- Grips sheet metal by vacuum at -0.6 bar, with at least 80 N of pull. The sheet may be oily, thin or slightly curved.
- Datum: the top face, where the cup's aluminium nipple emerges.
- The nipple reaches 8 mm into the cup: a 28 mm collar 1.5 mm thick, a 22 mm waist, a plate 34 x 2 mm whose top is 4 mm down, with eight 3 mm holes on a 28 mm circle, then a 14 mm boss with an 8 mm air bore.
- The cup must give in height and lean a little to seal by itself.
- Thin sheet must not be sucked up into it.
- Room: 95 mm across and 45 mm below the datum.
- Up to six picks a minute, two shifts; 800 a year.

Nitrile rubber, because oil swells many others. It is vulcanised round the nipple and runs through the plate's holes, so the cup hangs by more than its bond.

One and a half folds let it shorten and lean; I expect about 20 mm of travel, to be tested. The narrow waist sets the pull. Its inside is rounded to a 42 mm throat: 1,385 mm² × 0.06 N/mm² = 83 N.

The lip spreads to 82 mm and thins from nearly 3 mm to about 2 mm at its edge, so that it can follow curved sheet. Twelve ribs on its back stiffen it, and three small grooves in its face give oil somewhere to go. Inside is a ring 28 mm across and 6 mm deep. It comes close to the sheet when the cup shortens, and catches thin sheet that bulges; six gaps in it keep the air path open.

The whole cup is 40 mm high. In the mould, two slides form the outer waist, and the soft fold strips off the core.

The part in CadQuery (millimetres):

```python
"""Cup. One and a half folds, vulcanised round and through the nipple's plate. Origin on its top face."""

import math
import cadquery as cq

NIPPLE_COLLAR_D = 28
NIPPLE_COLLAR_T = 1.5
NIPPLE_WAIST_D = 22
NIPPLE_BOSS_D = 14
NIPPLE_IN = 8
ANCHOR_D, ANCHOR_UNDER, ANCHOR_T = 34, 4, 2  # the nipple's plate, buried in the rubber
ANCHOR_HOLES, ANCHOR_HOLE_D, ANCHOR_PCD = 8, 3, 28  # the rubber runs through them
CUP_H = 40
CUP_NECK_D = 40
CUP_NECK_Z = 34
FOLD_D, FOLD_Z, WAIST_D, WAIST_Z = 64, 22.5, 44, 13.5
THROAT_R = 4.3  # rounds the waist's inside to a throat of 42
BEAD_D, BEAD_Z, LIP_D, LIP_T, CUP_WALL = 75, 6.3, 82, 2.2, 2.4
RIBS, RIB_W, RIB_H, RIB_FROM_D = 12, 2.4, 1.3, 51
SUPPORT_D, SUPPORT_W, SUPPORT_H, SUPPORT_GROOVES, SUPPORT_GROOVE_W = 28, 3, 6, 6, 3
OIL_GROOVES_D, OIL_GROOVE_R = (50, 58, 66), 0.6


def polar(radius, angle):
    return radius * math.cos(math.radians(angle)), radius * math.sin(math.radians(angle))


ANCHOR_PLACES = [polar(ANCHOR_PCD / 2, 360 * k / ANCHOR_HOLES) for k in range(ANCHOR_HOLES)]


def near(vertices, *points):
    return [min(vertices, key=lambda v: (v.Center() - cq.Vector(*p, 0)).Length) for p in points]


def half_section(*points):
    """A closed outline of (diameter, z) points, to be revolved about z."""
    return cq.Workplane("XZ").polyline([(d / 2, z) for d, z in points]).close()


def nipple_anchor():
    """The part of the nipple that lies in the rubber: collar, waist, a plate with holes, and a boss."""
    under = -ANCHOR_UNDER - ANCHOR_T
    anchor = half_section((0, -NIPPLE_IN), (NIPPLE_BOSS_D, -NIPPLE_IN), (NIPPLE_BOSS_D, under), (ANCHOR_D, under), (ANCHOR_D, -ANCHOR_UNDER),
                          (NIPPLE_WAIST_D, -ANCHOR_UNDER), (NIPPLE_WAIST_D, -NIPPLE_COLLAR_T), (NIPPLE_COLLAR_D, -NIPPLE_COLLAR_T),
                          (NIPPLE_COLLAR_D, 0), (0, 0)).revolve(360, (0, 0, 0), (0, 1, 0))
    holes = cq.Workplane("XY", origin=(0, 0, under)).pushPoints(ANCHOR_PLACES).circle(ANCHOR_HOLE_D / 2).extrude(ANCHOR_T)
    return anchor.cut(holes)


lip_plane, anchor = cq.Plane.named("XZ", (0, 0, -CUP_H)), nipple_anchor()
neck, fold, waist, bead, lip = (d / 2 for d in (CUP_NECK_D, FOLD_D, WAIST_D, BEAD_D, LIP_D))
across, roof = CUP_WALL * math.sqrt(2), CUP_H - NIPPLE_IN
under_from, under_to = (waist - 4.3, WAIST_Z - 0.8), (bead - 2, BEAD_Z - 2.2)

outline = [(0, roof), (0, CUP_H), (neck, CUP_H), (neck, CUP_NECK_Z), (fold, FOLD_Z), (waist, WAIST_Z), (bead, BEAD_Z),
           (bead + 0.8, BEAD_Z - 2.3), (lip, LIP_T), (lip, 0), (lip - 1.2, 0), under_to, under_from,
           (fold - across, FOLD_Z), (neck - 1.3, roof)]
wall = cq.Face.makeFromWires(cq.Wire.makePolygon([cq.Vector(x, y, 0) for x, y in outline], close=True))
wall = wall.fillet2D(1.2, near(wall.Vertices(), (neck, CUP_H), (neck, CUP_NECK_Z), (fold, FOLD_Z), (waist, WAIST_Z), (bead, BEAD_Z), (lip, LIP_T),
                               (fold - across, FOLD_Z)))
wall = wall.fillet2D(THROAT_R, near(wall.Vertices(), under_from))
slope = (under_to[1] - under_from[1]) / (under_to[0] - under_from[0])
section = (
    cq.Sketch()
    .face(wall)
    .push([(d / 2, under_from[1] + slope * (d / 2 - under_from[0])) for d in OIL_GROOVES_D])
    .circle(OIL_GROOVE_R, mode="s")
    .reset()
)
cup = cq.Workplane(lip_plane).placeSketch(section).revolve(360, (0, 0, 0), (0, 1, 0)).cut(anchor)

# inner supports keep thin sheet from being drawn in
support_plane = cq.Plane.named("XY", (0, 0, -NIPPLE_IN))
supports = cq.Workplane(support_plane).circle(SUPPORT_D / 2).circle(SUPPORT_D / 2 - SUPPORT_W).extrude(-SUPPORT_H)
support_grooves = (
    cq.Workplane(support_plane)
    .polarArray(SUPPORT_D / 2, 0, 360, SUPPORT_GROOVES)
    .rect(3 * SUPPORT_W, SUPPORT_GROOVE_W)
    .extrude(-SUPPORT_H)
)
cup = cup.union(supports.cut(support_grooves))

fall = (BEAD_Z - WAIST_Z) / (bead - waist)
inner, outer = [(r, WAIST_Z + fall * (r - waist)) for r in (RIB_FROM_D / 2, bead - 1)]
rib = (
    cq.Workplane(lip_plane)
    .polyline([(inner[0], inner[1] - 0.5), (outer[0], outer[1] - 0.5), (outer[0] - 0.6, outer[1] + RIB_H + 0.3), (inner[0] + 0.6, inner[1] + RIB_H - 0.3)])
    .close()
    .extrude(RIB_W / 2, both=True)
)
rib = rib.edges().sort(lambda e: e.Length())[-4:].sort(lambda e: e.Center().z)[-2:].fillet(0.8)
for k in range(RIBS):
    cup = cup.union(rib.rotate((0, 0, 0), (0, 0, 1), 360 * k / RIBS))

result = cup
```
